We need the friction partner for a safety brake in a robot's wrist. A stainless steel star, 1.5 mm thick, is clamped between two of these parts on the motor shaft. It should slip at 0.35 Nm, so that a sudden stop doesn't wreck the gear.

The shaft is 14.96 mm across there and has two flats, 12.96 mm apart. Your part must turn with the shaft, yet slide along it, as a wave spring and a nut press the stack together. The spring is rated at 200 N and bears between 14.2 and 20 mm diameter. The lower part of the pair rests on a 17 mm shoulder of the shaft.

The star's hub is 24 mm across, and a brake pin comes within 18.2 mm of the axis. The faces run dry, slip seldom and may wait for years between stops. Two go into each of three joints, 9,000 a year in all.

The pair must slip predictably after standing still for years, dry, against stainless steel. Phosphor bronze doesn't rust or seize on it.

At 23 mm across, the washer stays just inside the star's hub. Its mean friction radius is about 9.7 mm, so with two faces and a friction of 0.2 the slip torque needs 0.35 / (2 x 0.2 x 0.0097) = 90 N. That is less than half of the spring's rating, and at a friction of 0.1 the nut can still reach the torque. The pressure is about 0.4 MPa.

The bore is 15.2 mm with two flats 13.15 mm apart. It drives on the shaft's flats, and the small play lets it slide as the nut is set. Upper and lower washer are the same piece.

It is a flat outline, so I laser cut it from 1.5 mm sheet and tumble off the burr, which would otherwise score the star.

The part in build123d (millimetres):

```python
"""Small friction washer."""

from build123d import *

SHORT_POST = 8
TALL_POST = 16
BOARD, SHEET, BRACKET = 1.6, 1.5, 2
PRELOAD, PLATE_LIP = 1, 1.5  # fitted height of a wave spring, and the lip behind it
STAR_LIFT, WASHER, STAR, CLUTCH_SPRING = 0.5, 1.5, 1.5, 2
STAR_CLEAR = (0.7, 0.5)
PIN_STEM = 4
MAGNET_RING = 3
HEAD_HEIGHT = 2.5
HEAD_GAP, RING_SHIM = 0.5, 1  # the shim is chosen from 0.1 to 2 by a depth gauge laid on the tall posts, and sets the gap within 0.1
BUSH_WALL = 1.5


class Module:
    """Sizes of a joint. Its origin is where its axis meets that of its side port; the output looks to -Z, the port to +X."""

    def __init__(self, **sizes):
        vars(self).update(sizes)
        s = self
        s.port_r = s.r - s.port_step
        s.face = -s.out  # mating face of the output flange
        s.end = s.face + s.rim + s.gap  # where the housing begins
        s.spline = s.face + s.spline_lift  # face of the rigid spline
        s.brim = s.spline + s.gear_length
        s.cam_low, s.cam_top = s.spline + 1 + s.cam_recess[1], s.spline + s.spline_width + s.cam_recess[1]  # hub of the wave generator
        s.nose = s.face - s.pilot_length - s.nose_length  # end of the flange's hub
        s.front = s.brim + s.seal[2] + 1  # underside of the front motor bearing
        s.hub_top = s.front + s.bearing[2]
        s.bulkhead_top = s.brim + s.bulkhead
        s.deck = s.sleeve_top + 6  # top of the bearing plate
        s.rear = s.deck - PLATE_LIP - PRELOAD - s.bearing[2]
        s.star_z = s.deck + STAR_LIFT + WASHER
        s.hub_z = s.star_z + STAR + WASHER + CLUTCH_SPRING
        s.board_z = s.deck + SHORT_POST
        s.board_top = s.board_z + BOARD
        s.thread_start, s.thread_end = s.hub_z - 0.8, s.board_top + 0.6
        s.set_screw_z, s.shaft_end, s.tube_bearing_z, s.disc_z = (s.board_top + up for up in (2.6, 4, 4.5, BRACKET + 4.6))
        s.ring_bore, s.disc_bore = s.tube_bearing[0] - 1, s.tube_bearing[1] + 2.5
        s.cover_z = s.board_top + TALL_POST
        s.ring_z = s.cover_z - HEAD_HEIGHT - HEAD_GAP - MAGNET_RING - RING_SHIM  # the cable tube's shoulder
        s.bush_seat = s.ring_bore + 2 * BUSH_WALL
        s.seat = s.cover_z + SHEET + SHORT_POST  # where the lid rests on its posts
        s.wall_r, s.sleeve_r = s.r - s.wall, s.stator_r + s.wall
        s.board_r = s.wall_r - 1
        s.pin_r = s.star_r + PIN_STEM / 2 + STAR_CLEAR[0]
        s.gear_bolts, s.spline_bolts = ([first + 360 / count * k for k in range(count)] for count, first in (s.gear_pattern, s.spline_pattern))
        s.bolts = [360 / (s.count + 2) * k for k in range(1, s.count + 2) if 2 * k != s.count + 2]  # none at the grease screw or the guide pin


SMALL = Module(
    name="Small", r=37.5, port_step=0.3, out=47.25, port=47.4, blend=(3, 20), lid_z=28,
    lid_corner=(35.8, 54.5, -5), lid_crown=(15, 58, -5), post_r=29.5, posts=(60, 180, 300),
    screw=3, count=8, bolt_r=31.5, twist=15, keyhole=7.5, rim=2, gap=4, thread=7,
    wall=3, pilot_r=27, pilot_length=6, nose_length=2.5, port_ring=10.5, ribs=(48, 90, 150, 270, 312),
    gear_size=14, gear_r=35, gear_bolt_r=32, gear_ring=14.5, spline_r=25, spline_bolt_r=22, spline_width=7, mesh_r=18, gear_length=23.5, spline_lift=0.25,
    gear_pattern=(8, 22.5), spline_pattern=(8, 22.5), tube_bearing=(10, 15, 4), tube_race=11.3, brake_flats=13, wire_hole=6, trumpet=2.3,
    gear_screw=20, bulkhead=7, web=4, bearing=(17, 26, 5), race=19.9, seal=(16, 24, 3), nose_seal=(13, 19, 3),
    stator_r=25, rotor_r=14.2, stack=(-12, 1), winding=3.5, sleeve_top=7, plate_r=30, plate_screws=(90, 150, 270), flat=27,
    shaft_bore=11, cam_seat=14, shoulder=19.4, collar=23, rotor_seat=21, brake_seat=15, nut=(14, 17), hub_seat=12.7, tube=(10.3, 7),
    cam_flats=13.3, cam_recess=(22, 2.5), clip=(1, 2.1, 3.5), clip_groove=(13.4, 1.1),
    star_r=20, washer_r=11.5, hub_r=10, disc_r=15.5, ring_r=10, reader=240, cover_r=24, cover_flat=15,
    power_pins=("+48V", "GND"), power_rise=23,  # JST VH; the fused outlet is a Micro-Fit
    plugs=dict(J1=(21, -8.4, 90), J2=(21, 0.2, 180), J3=(21, 12, 90), J4=(21, -16.8, 90), J5=(4.4, -27.8, 0), J6=(-26.3, -9.7, 90), J7=(-26.5, 10, 90), J8=(-1, 27.5, 0)))
s = SMALL

with BuildPart() as part:
    with BuildSketch():
        Circle(s.washer_r)
    extrude(amount=WASHER)
    with BuildSketch():
        Circle(s.brake_seat / 2 + 0.1)
        Rectangle(s.brake_flats + 0.15, 2 * s.washer_r, mode=Mode.INTERSECT)
    extrude(amount=WASHER, mode=Mode.SUBTRACT)

result = part.part
```
